This panel insulates the inside of a sheet-metal service door on a climate-controlled outdoor cabinet.

- Datum: centre of the door's inner face, x away from the hinges, y up, in mm.
- The door closes an opening 440 wide and 258 high.
- Upper hinge arm: its underside is at y 118.
- Lower hinge arm: runs along the door from the hinge side to x 84, between y -99 and -89.
- Lock nut: at x 185, radius 14.
- With the door shut, switchgear comes within 9.5 of its inner face.
- No load but its own weight; the door is swung by hand. Damp air, -15 to +40 °C.
- 200 a year.

The switchgear decides the thickness: 8 mm of foam leaves 1.5 mm before the nearest device. Closed-cell sheet is used, since open foam would soak up condensation. Plain polyethylene or rubber foam would feed a fire this close to the switchgear, so the sheet must be a self-extinguishing grade, UL 94 HF-1 at 8 mm. It is glued to the door and cut on a steel-rule die, which suits a flat shape with a slot.

The panel is 290 x 230 mm, centred on the door, with 12 mm corners. Its top edge at y 115 passes 3 mm below the upper arm. A 13 mm slot lets the lower arm through with 1.5 mm on either side, and it ends 4 mm past the arm's tip. The 14.5 mm strip below the slot stays joined to the rest, so there is one piece to place. On the lock side the edge stays 26 mm from the nut. About 56 % of the opening is covered; the ends by lock and hinges stay bare.

The model, in build123d:

```python
"""Door insulation. z points toward the door: the face at z 8 is glued to its inner face, and the one at z 0 looks at the switchgear."""

from build123d import *

DOOR_W = 232
DOOR_Z = 321
DOOR_AXIS = (9, 246)
DOOR_HINGES = (222, 439)
HINGE_THICK = 10
DOOR_RIB = 330
DOOR_FOAM = (290, 230)
LINER = 8


def block(x, y, z, mode=Mode.ADD):
    """A box between pairs of coordinates."""
    with Locations((sum(x) / 2, sum(y) / 2, sum(z) / 2)):
        Box(abs(x[1] - x[0]), abs(y[1] - y[0]), abs(z[1] - z[0]), mode=mode)


def make_foam_panel(length, width):
    with BuildPart() as panel:
        with BuildSketch():
            RectangleRounded(length, width, 12)
        extrude(amount=LINER)
    return panel.part


with BuildPart() as panel:
    add(make_foam_panel(*DOOR_FOAM))
    rib = DOOR_HINGES[0] - DOOR_Z
    block((-DOOR_W, DOOR_RIB - DOOR_AXIS[1] + 4), (rib - 1.5, rib + HINGE_THICK + 1.5), (0, LINER), Mode.SUBTRACT)

result = panel.part
```
